- The beam of a waterjet bridge is a welded box whose front face isn't flat enough for a linear guide. This piece gives the guide a true seat.
- Datum: the beam's front face, which is upright.
- The guide rail lies level, 23 mm wide and 4.8 m long. Its M6 screws sit at 120 mm pitch, the first 60 mm from the end, and reach 7 mm below the rail.
- The guide's blocks are 48 mm wide. They run 5.5 mm clear of the seat, and their tops stand 40 mm from it.
- The carriage plate on those blocks must lie 50 mm from the beam.
- Load from a 100 kg carriage: 1 kN down and 1.3 kN pulling the upper rail off.
- Two pieces in line carry one rail; 160 a year.

The carriage lies 50 mm out and the blocks take 40, so the finished seat stands 10 mm from the beam. The pad is mild steel bar, 40 mm wide, welded on with stock to spare. Seat and threads are cut only after the beam is stress-relieved; machined earlier, they would move with the welding.

Each pad is 2.4 m long, half the rail, so the joint falls midway between two screws.

The rail's weight and the carriage's 1 kN act along the face, where screws alone would hold only by friction. A shoulder under the rail takes that load and also sets the rail straight at assembly. It stands 4 mm high: the blocks pass 5.5 mm above the seat, so 1.5 mm stays free.

Twenty M6 threads go through the full 10 mm, more than the 7 mm that the screws reach.

The model, in build123d:

```python
"""Rail pad. The rail is set down on its shoulder.

The beam's front face is z = 0; z points away from the beam, and y points up.
"""

from build123d import *

MODULE_L = 960
MODULES = 4
BASE_L = MODULES * MODULE_L
GUIDES = {35: (34, 29, 25, 8, 9, 14, 12, 55, 7.5, 70, 112, 80, 50, 50, 12), 25: (23, 22, 16.6, 6, 7, 11, 9, 40, 5.5, 48, 84, 58, 35, 35, 8), 20: (20, 17.5, 14.6, 5, 6, 9.5, 8.5, 30, 4.6, 44, 78, 50, 36, 32, 6)}
RAIL_HOLES = {35: [(k - 11.5) * 160 for k in range(24)], 25: [(k - 19.5) * 120 for k in range(40)], 20: [(k - 3) * 120 for k in range(7)]}  # drilled at double pitch
RAIL_L = {35: BASE_L, 25: 4800, 20: 760}
PAD = (40, 10)
PAD_SHOULDER = 4
SEAT_L = RAIL_L[25] // 2  # two pads in line carry one rail
UP = (0, 0, 1)
ADD = Mode.ADD
CUT = Mode.SUBTRACT


def at(point, z=UP, x=None):
    return Location(Plane(origin=point, x_dir=x, z_dir=z))


def about(middle, size):
    return middle - size / 2, middle + size / 2


def block(x, y, z, mode=ADD):
    with Locations((sum(x) / 2, sum(y) / 2, sum(z) / 2)):
        Box(abs(x[1] - x[0]), abs(y[1] - y[0]), abs(z[1] - z[0]), mode=mode)


def rod(points, along, d, length, mode=ADD):
    with Locations(*[at(p, along) for p in points]):
        Cylinder(d / 2, length, align=(Align.CENTER, Align.CENTER, Align.MIN), mode=mode)


def hole(points, along, d, depth):
    rod(points, along, d, depth, CUT)


with BuildPart() as pad:
    block(about(0, SEAT_L), about(0, PAD[0]), (0, PAD[1] + PAD_SHOULDER))
    block(about(0, SEAT_L), (-GUIDES[25][0] / 2, PAD[0] / 2), (PAD[1], PAD[1] + PAD_SHOULDER), CUT)
    hole([(x - SEAT_L / 2, 0, 0) for x in RAIL_HOLES[25] if x > 0], UP, 6, PAD[1])

result = pad.part
```
